Front half of a pocket fibre cleaner's case; it should match the clear rear half. In mm: x from the nozzle axis, y from the butt, z forward from the seam.

- Reels at (18.5, 24.5) and (18.5, 70.5): bores 4.3, flanges 41 across, faces at z 3.2. A pinion, z 3.4 to 6, shares the upper axis. The lower reel's drag pawl reaches radius 6.4 at z 6.
- Tape, 3.4 wide, centred on the seam, turns upward at (-4, 36).
- A slider, y 57 to 102.5 at rest, travels 11 down. Its grooves are at x -0.5 and 3.3; its sprung arm, at x -3.8 to -2.5 with a tooth at y 72.4 to 75, must click.
- Return spring: 4 across, seat y 106, 7.6 N.
- Nozzle, 6.5 x 10, leaves at y 168. Its rod rests at y 141.5 and stops at 149, with 50 N on this half.
- Rear half: dowel 2.2 at (32.3, 48.5); 1.7 tapping screws at (-2, 8.2), (39, 8.2), (9.7, 94.4), the last with its joint at z -3.5; 6.6 wide loops at y 157.3; a rebate 0.8 deep along the inside of the seam, up to y 143.
- Cap's tether: a 1.4 cord leaves the collar on its +x side, on the seam at y 163; its stud, 2.8 across, sits behind the wall.

100,000 a year.

Most moving pieces are located from this half, so one moulding carries the posts and tracks. It is clear polycarbonate to match the rear half, through which the roll is seen. A two-plate tool parted at the seam is enough, because everything inside rises from the floor along the pull. All ejector pins press on the inside, since marks on the collar's outer face would need pins in the cavity plate. The collar has two 1.5 pins on its floor, at x -2 and 2, y 160, beside the nozzle's guide rib.

Walls are 1.4 with 1° draft. The reel posts are 4.2 across at the foot, for 4.3 bores, and are cored against sinks in the outer face. The lower post has no collar: one 6.4 across would leave 2.2 of plastic round the core, and the ring round the post carries the reel without it. The top screw's boss is 4 across, and would sink if it were solid from z 3.5 to the floor. Its pilot hole therefore runs down to the floor at z 6.6, which leaves 1.4 round it, as much as the wall. The core pin for this hole is slender, 1.35 by 10.1, so it should be easy to change. The two screw ears are 4.5 thick, and with round cores of 1.8 alone they would keep lumps about 3.8 across. Pockets 3.1 deep from the seam leave walls of 1.4 to 1.8 and a boss 4 wide at each screw. Where these meet, up to 2.8 of plastic remains, so a faint sink can still show on the ears. Low rings carry the flanges at z 3.5, which leaves 0.3 of play. A ring of 32 saw teeth drags on the lower reel's pawl.

Two 1.1 wide rails guide the slider. Beside them a wedge lifts its arm, which drops onto an anvil near the end of the stroke. The stop at y 149 is a rib 1.4 thick that runs from cheek to cheek, about 6.9 long. With 50 N at a lever of 1.8 it sees 40 MPa. Pilot holes of 1.35 take the screws, and 0.5 barbs catch the loops.

The part in build123d (millimetres):

```python
"""Front shell."""

from functools import cache
from math import acos, atan2, cos, degrees, dist, radians, sin, tan
from build123d import *

DRAFT = 1
RIB_DRAFT = 0.6
PLAY = 0.2
FIT = 0.05
STROKE = 11
HALF, NECK_HALF, WALL, EDGE_R, INSIDE_R = 8, 7, 1.4, 1.5, 0.4
FLOOR = HALF - WALL
REEL_X, LOBE_R = 18.5, 24.5
SUPPLY, TAKE_UP, UPPER_LOBE = (REEL_X, LOBE_R), (REEL_X, 70.5), (REEL_X, 72.5)
LEFT, HEEL_Y, BLEND_R, WAIST_R, THROAT_R, SHOULDER_SLOPE = -7.5, 19, 18, 45, 12, 10
NECK_W, COLLAR_W = 9.5, 11.5
BODY_Y, NECK_Y, FLARE_Y, COLLAR_Y, TOP_Y = 103, 115, 144, 154, 168
EAR_W, EAR_Y, EAR_R, EAR_HALF, EAR_EDGE = 48, 2, 8.5, 4.5, 0.8
EAR_POCKETS = [[(13, 3.4), (15.5, 3.4), (18.3, 4), (20.6, 5.6), (18, 7.6)], [(22.4, 9.3), (22.6, 10.5), (22.6, 14), (20.4, 10.9)]]  # x from REEL_X, to either side
LIP_W = 0.65
LIP_H = 0.7
LOOP_Y = 157.3
LOOP_W = 6.6
LOOP_X = COLLAR_W / 2 - 1.05
CATCH_Z = 5
BARB = 0.5
BARB_W = 3.9
MARK_D, MARK_DEPTH, MARK_R, CORNER_MARK_R, NECK_MARK_Y = 5, 0.08, 13.7, 18, 127  # ejector marks
COLLAR_MARKS, COLLAR_MARK_D = [(-2, 160), (2, 160)], 1.5
PILOT_D = 1.35
EAR_SCREWS, TOP_SCREW = [(REEL_X + side * 20.5, 8.2) for side in (-1, 1)], (9.7, 94.4)
TOP_JOINT = 3.5
BOSS_D = 4
DOWEL = (32.3, 48.5)
DOWEL_D = 2.2
DOWEL_BOSS = 4.6
RIB, POST_D, POST_END = 1.1, 4.2, 4.5
PINION_RING = (9, 10.2)
FLANGE_ARC = (18.2, 19.4)
FLANGE_ARC_SPAN = 236
SUPPLY_RING = (13.8, 15)
PARTITION, PARTITION_FROM, PARTITION_TO = (21.2, 22.4), 45, 150
RAIL_X, SIDE_RAIL_X, RAIL_TOP = -0.5, 3.3, 5
SEAT_Y, STOP_Y, CROSS_RIB_T, FINGERS_W, END_STOP_H = 106, 141.5, 1.4, 5.2, 3
SEAT_RIB, STOP_RIB = (0, SEAT_Y - CROSS_RIB_T / 2), (0, STOP_Y + CROSS_RIB_T / 2)
TAPE_W = 3.4
TRACK = TAPE_W / 2 + 0.3
FLANGE_T = 1.2
FLANGE_TOP = TRACK + FLANGE_T
RUB_Z = FLANGE_TOP + 0.3
GUIDE_POST = (-4, 36)
GUIDE_R = 1
MODULE = 1
TEETH = 24
PITCH_R = MODULE * TEETH / 2
GEAR_TOP = 6
NOSE_AT = 70
FACE_LEAN = 26
CHECK = dict(teeth=32, root=6.5, gap=1, arm=4.6, thick=0.8, start=-5.4)
TOOTH_H = 0.6
CHECK_RING = 7.4
SLIDER_X = -3.8
SLIDER_Y = 57
CLICK_Y = 75
CLICK_T = 1.3
CLICK_LIFT = 1.6
CLICK_AFTER = 10.4
WEDGE, ANVIL = [(0, 0), (0.35, 0), (1.05, 0.8), (1.05, 2.6), (0.6, 2.1)], (0.7, -1.7, -3.2)
CLICK_EDGE = (SLIDER_X + CLICK_T - CLICK_LIFT, CLICK_Y - CLICK_AFTER)
ROD_D = 2.8
ROD_END = 160
NOZZLE_W = 6.5
NOZZLE_D = 10
END_Y = ROD_END - STROKE
ANCHOR_Y = 163
TETHER_D = 1.4
STUD_D = 2.8
BASE = (Align.CENTER, Align.CENTER, Align.MIN)
CUT = Mode.SUBTRACT


def level(z):
    return Plane.XY.offset(z)


def station(y):
    """A sketch plane across the tool, facing its tip."""
    return Plane((0, y, 0), x_dir=(1, 0, 0), z_dir=(0, 1, 0))


def polar(r, angle, centre=(0, 0)):
    return centre[0] + r * cos(radians(angle)), centre[1] + r * sin(radians(angle))


def span(x0, x1, y0, y1, mode=Mode.ADD):
    """A rectangle between limits."""
    with Locations((min(x0, x1), min(y0, y1))):
        Rectangle(abs(x1 - x0), abs(y1 - y0), align=Align.MIN, mode=mode)


def ring(at, r0, r1, top, start=0, arc=360, foot=-FLOOR):
    """A drafted round rib on a shell's floor; r0 = 0 gives a post."""
    lean = (top - foot) * tan(radians(RIB_DRAFT))
    with BuildPart() as rib:
        with BuildSketch(Plane.XZ.rotated((0, 0, start))):
            Polygon((r0, foot), (r1, foot), (r1 - lean, top), (r0 and r0 + lean, top))
        revolve(axis=Axis.Z, revolution_arc=arc)
    return Pos(at) * rib.part


def face_angle(r, root):
    """The angle at which a tooth's working face crosses radius r; the face stands square to its pawl."""
    return NOSE_AT - degrees((root - r) * tan(radians(FACE_LEAN)) / r)


def ratchet(teeth, root, gap, **_):
    """The room inside a ring of saw teeth, which stops a pawl that points clockwise."""
    crest = root - TOOTH_H
    tooth = [(crest, face_angle(crest, root) - 0.8), (crest, face_angle(crest, root)), (root, NOSE_AT), (root, NOSE_AT + gap + 1.2)]
    with BuildSketch() as room:
        Polygon(*[polar(r, a - gap + k * 360 / teeth) for k in range(teeth) for r, a in tooth])
    return room.sketch


def reverse(sketch):
    """The same pawl or ratchet, for the other way round."""
    return sketch.mirror(Plane.YZ)


@cache
def outline(inset=0):
    """The case at its seam."""
    heel, crown = (LEFT, HEEL_Y), polar(LOBE_R, 90 - SHOULDER_SLOPE, UPPER_LOBE)
    throat = (NECK_W / 2, crown[1] + (crown[0] - NECK_W / 2) * tan(radians(SHOULDER_SLOPE)))
    touch = polar(LOBE_R, 180 + degrees(atan2(LOBE_R - HEEL_Y, REEL_X - LEFT) + acos(LOBE_R / dist(heel, SUPPLY))), SUPPLY)
    right = [(NECK_W / 2, FLARE_Y), (COLLAR_W / 2, COLLAR_Y), (COLLAR_W / 2, TOP_Y)]
    left = [*[(-x, y) for x, y in right[::-1]], (-NECK_W / 2, NECK_Y), (LEFT, BODY_Y), heel]
    waist = (REEL_X + LOBE_R / 4, (SUPPLY[1] + UPPER_LOBE[1]) / 2)
    with BuildSketch() as plan:
        Polygon(touch, SUPPLY, crown, throat, *right, *left)
        with Locations(SUPPLY, UPPER_LOBE):
            Circle(LOBE_R)
        for corner, radius in [(waist, WAIST_R), (throat, THROAT_R), *[(at, BLEND_R) for at in right[:2] + left[1:]]]:
            fillet(vertices().sort_by_distance((*corner, 0))[0], radius)
        if inset:
            offset(amount=-inset, kind=Kind.INTERSECTION)
    return plan.sketch


@cache
def form(inset=0):
    """Half of the case from the seam up, solid; with an inset, the room inside it."""
    with BuildPart() as half:
        with BuildSketch():
            add(outline(inset))
            if inset:  # thicker cheeks guide the nozzle
                for side in (1, -1):
                    span(side * (NOZZLE_W / 2 + PLAY), side * COLLAR_W, END_Y - CROSS_RIB_T, TOP_Y, CUT)
        extrude(amount=HALF + 1, taper=DRAFT)
        with BuildSketch(Plane.YZ):  # the neck is thinner than body and collar
            face = [(-1, HALF), (BODY_Y, HALF), (NECK_Y, NECK_HALF), (FLARE_Y, NECK_HALF), (COLLAR_Y, HALF), (TOP_Y + 1, HALF)]
            Polygon(*[(y, z - inset) for y, z in face], (TOP_Y + 1, 2 * HALF), (-1, 2 * HALF))
            fillet(vertices().filter_by_position(Axis.X, BODY_Y, COLLAR_Y), 3 * BLEND_R)
        extrude(amount=2 * LOBE_R, both=True, mode=CUT)
        rim = [e for e in edges() if e.bounding_box().min.Z > NECK_HALF - inset - 0.1 and abs(e.center().X) > 1]
        fillet([e for e in rim if e.center().Y < FLARE_Y] if inset else rim, INSIDE_R if inset else EDGE_R)
    return half.part


def openings():
    """The collar's mouth, and the seat of the tether's stud."""
    with BuildPart() as cut:
        with BuildSketch(level(-(NOZZLE_D + PLAY) / 2)):
            with Locations((0, TOP_Y)):
                Rectangle(NOZZLE_W + PLAY, 4 * WALL)
        extrude(amount=HALF, taper=-DRAFT)
        with Locations(Pos(0, ANCHOR_Y) * Rot(0, 90, 0)):
            Cylinder((STUD_D + PLAY) / 2, LOOP_X, align=BASE)
            Cylinder((TETHER_D + PLAY) / 2, COLLAR_W, align=BASE)
    return cut.part


@cache
def half_shell():
    """Wall, screw ears, mouth, spring seat and stops, lying open side up."""
    with BuildPart() as ears:
        with BuildSketch():
            span(REEL_X - EAR_W / 2, REEL_X + EAR_W / 2, EAR_Y, SUPPLY[1])
            fillet(vertices().group_by(Axis.Y)[0], EAR_R)
        extrude(amount=EAR_HALF, taper=DRAFT)
        fillet(edges().group_by(Axis.Z)[-1], EAR_EDGE)
        with BuildSketch():
            for side in (1, -1):  # pockets on both sides of each screw, against sinks
                for pocket in EAR_POCKETS:
                    Polygon(*[(REEL_X + side * x, y) for x, y in pocket[::side]])
        extrude(amount=EAR_HALF - WALL, taper=DRAFT, mode=CUT)
    with BuildPart() as shell:
        add([form().mirror(Plane.XY), ears.part.mirror(Plane.XY)])
        add(form(WALL).mirror(Plane.XY), mode=CUT)
        add(openings(), mode=CUT)
        with BuildSketch(level(-FLOOR - 0.1)):  # spring seat and rest stop, from wall to wall on both sides of the tape's track
            span(LEFT + WALL, NECK_W / 2, SEAT_Y - CROSS_RIB_T, SEAT_Y)
            span(1 - NECK_W / 2, NECK_W / 2 - 1, STOP_Y, STOP_Y + CROSS_RIB_T)
        extrude(amount=FLOOR + 0.1 - TRACK, taper=RIB_DRAFT)
        with BuildSketch(level(-FLOOR - 0.1)):  # end stop of the stroke
            span(-NECK_W / 2, NECK_W / 2, END_Y - CROSS_RIB_T, END_Y)
        extrude(amount=END_STOP_H)
        with BuildSketch(level(-FLOOR)):  # guide rib for the nozzle
            span(-RIB / 2, RIB / 2, END_Y, TOP_Y - WALL / 2)
        extrude(amount=FLOOR - (NOZZLE_D + PLAY) / 2)
        with Locations(*[(x, y, -FLOOR) for x, y in COLLAR_MARKS]):  # beside the guide rib
            Cylinder(COLLAR_MARK_D / 2, 2 * MARK_DEPTH, mode=CUT)
        with Locations((0, NECK_MARK_Y, WALL - NECK_HALF)):
            Cylinder(MARK_D / 4, 2 * MARK_DEPTH, mode=CUT)
    return shell.part


def lip(gap=0):
    """The stepped lip along the seam, as a band; with a gap, its rebate."""
    add(outline(WALL - LIP_W - gap))
    add(outline(WALL + gap), mode=CUT)
    span(-COLLAR_W, COLLAR_W, FLARE_Y - 1 + gap, TOP_Y, CUT)


with BuildPart() as shell:
    add(half_shell())
    with BuildSketch():
        lip()
    extrude(amount=LIP_H)
    add([ring(TAKE_UP, *PINION_RING, -GEAR_TOP - PLAY), ring(TAKE_UP, *FLANGE_ARC, -RUB_Z, -FLANGE_ARC_SPAN / 2, FLANGE_ARC_SPAN), ring(SUPPLY, *SUPPLY_RING, -RUB_Z)])
    add([ring(at, 0, POST_D / 2, POST_END) for at in (SUPPLY, TAKE_UP)])
    add([ring(GUIDE_POST, 0, GUIDE_R, POST_END), ring(TOP_SCREW, 0, BOSS_D / 2, TOP_JOINT), ring(DOWEL, 0, DOWEL_BOSS / 2, 0)])
    add(ring(SUPPLY, *PARTITION, TRACK, PARTITION_FROM, PARTITION_TO - PARTITION_FROM))  # keeps used tape from the clean roll
    with BuildSketch(level(-FLOOR)):
        with Locations(polar(PARTITION[0] + RIB / 2, PARTITION_FROM, SUPPLY)):
            span(0, 4.5, -RIB / 2, RIB / 2)
    extrude(amount=FLOOR, taper=RIB_DRAFT)
    with BuildSketch(level(-FLOOR - 0.1)):  # fingers that guide the rod and hold the tape clear of the spring
        with Locations(SEAT_RIB, STOP_RIB):
            SlotOverall(FINGERS_W, CROSS_RIB_T)
            Rectangle(ROD_D + 2 * FIT, 2 * CROSS_RIB_T, mode=CUT)
    extrude(amount=FLOOR + TRACK, taper=RIB_DRAFT)
    with BuildSketch(level(-FLOOR)):  # the tape's shoulder at its post
        span(LEFT + WALL / 2, GUIDE_POST[0] + 2 * GUIDE_R, GUIDE_POST[1] - RIB / 2, GUIDE_POST[1] + RIB / 2)
    extrude(amount=FLOOR - TRACK, taper=RIB_DRAFT)
    with BuildSketch(level(-FLOOR)):  # rails of the slider
        span(RAIL_X - RIB / 2, RAIL_X + RIB / 2, GUIDE_POST[1], SEAT_Y - 1)
        span(SIDE_RAIL_X - RIB / 2, SIDE_RAIL_X + RIB / 2, SLIDER_Y - STROKE - RIB, SEAT_Y - 1)
        with Locations(CLICK_EDGE):  # wedge and anvil of the click
            Polygon(*WEDGE)
            span(ANVIL[0], RAIL_X - CLICK_EDGE[0], *ANVIL[1:])
    extrude(amount=FLOOR - RAIL_TOP)
    with BuildSketch(level(-FLOOR)):
        with Locations(SUPPLY):  # drag teeth
            Circle(CHECK_RING)
            add(reverse(ratchet(**CHECK)), mode=CUT)
        with Locations((REEL_X - PITCH_R, SLIDER_Y - STROKE - RIB), (GUIDE_POST[0] + 1.5, GUIDE_POST[1])):  # ribs under the slider and to the guide post
            Rectangle(8, RIB)
    extrude(amount=FLOOR - RUB_Z)
    for at, d, top, bottom in [(SUPPLY, POST_D / 2, POST_END, -FLOOR), (TAKE_UP, POST_D / 2, POST_END, -FLOOR),
                               (DOWEL, DOWEL_D + 2 * FIT, 0, -FLOOR), (TOP_SCREW, PILOT_D, TOP_JOINT, -FLOOR)]:
        with BuildSketch(level(top)):  # cores of the posts, dowel hole and pilot hole
            with Locations(at):
                Circle(d / 2)
        extrude(amount=bottom - top, taper=RIB_DRAFT, mode=CUT)
    with Locations(*EAR_SCREWS):
        Hole(PILOT_D / 2, HALF)
    with BuildSketch(level(-FLOOR)):
        with Locations(*[polar(MARK_R, a, TAKE_UP) for a in (90, 270)], *[polar(CORNER_MARK_R, a, SUPPLY) for a in range(45, 360, 90)]):
            Circle(MARK_D / 2)
    extrude(amount=-MARK_DEPTH, mode=CUT)
    for side in (1, -1):  # recess and barb for each snap loop
        with BuildSketch():
            span(side * (LOOP_X - FIT), side * COLLAR_W, LOOP_Y - (LOOP_W + PLAY) / 2, LOOP_Y + (LOOP_W + PLAY) / 2)
        extrude(amount=-HALF, taper=-RIB_DRAFT, mode=CUT)
        with BuildSketch(station(LOOP_Y)):
            barb = [(-0.3, 0), (-FIT, 0), (BARB, CATCH_Z - BARB), (BARB, CATCH_Z - FIT), (-0.3, CATCH_Z - FIT)]
            Polygon(*[(side * (LOOP_X + x), z) for x, z in barb[::side]])
        extrude(amount=BARB_W / 2, both=True)

result = shell.part.mirror(Plane.XY)
```
